- Seals the bolted cover of an oil-filled transformer tank.
- It lies in a groove in the tank's rim, 20 wide and 4 deep. The groove's middle line is a rectangle of 1532 x 652 with corner radii of 20.
- The cover is drawn down until it meets the rim, steel on steel, by M12 bolts outside the groove.
- Mineral oil, hot in service; outdoors down to -45 °C; up to 0.3 bar inside.
- The cover may be lifted once or twice in 30 years.
- 80 a year.

Since the cover lands on the rim, the groove's depth alone sets how far the rubber is squeezed, however hard the bolts are pulled. A gasket 5 mm high in a 4 mm groove is squeezed by a fifth.

Rubber keeps its volume, so it needs room to spread. At 13 mm wide its section is 65 mm² in a groove of 80 mm². Squeezed, it grows to about 16 mm and still has room on both sides to swell in oil.

NBR withstands mineral oil. It stiffens in deep cold, so tightness at -45 °C must be tested.

The ring is cut in one piece from 5 mm sheet, 1545 x 665 mm outside, with its corners following the groove. That wastes the middle of the sheet, but leaves no glued joint to leak.

The model, in CadQuery:

```python
"""Tank gasket."""

import cadquery as cq

TANK_L = 1500
TANK_W = 620
GASKET_T = 4
GASKET_FREE = 5
GROOVE_OFF = 16
GROOVE_R = 20
GASKET_W = 13


def rounded_block(half):
    """A block with rounded corners, its sides half outside the middle of the rim's groove."""
    return (
        cq.Workplane("XY", origin=(0, 0, GASKET_T / 2))
        .box(TANK_L + 2 * (GROOVE_OFF + half), TANK_W + 2 * (GROOVE_OFF + half), GASKET_FREE)
        .edges("|Z")
        .fillet(GROOVE_R + half)
    )


# A band along the middle of the rim's groove.
result = rounded_block(GASKET_W / 2).cut(rounded_block(-GASKET_W / 2))
```
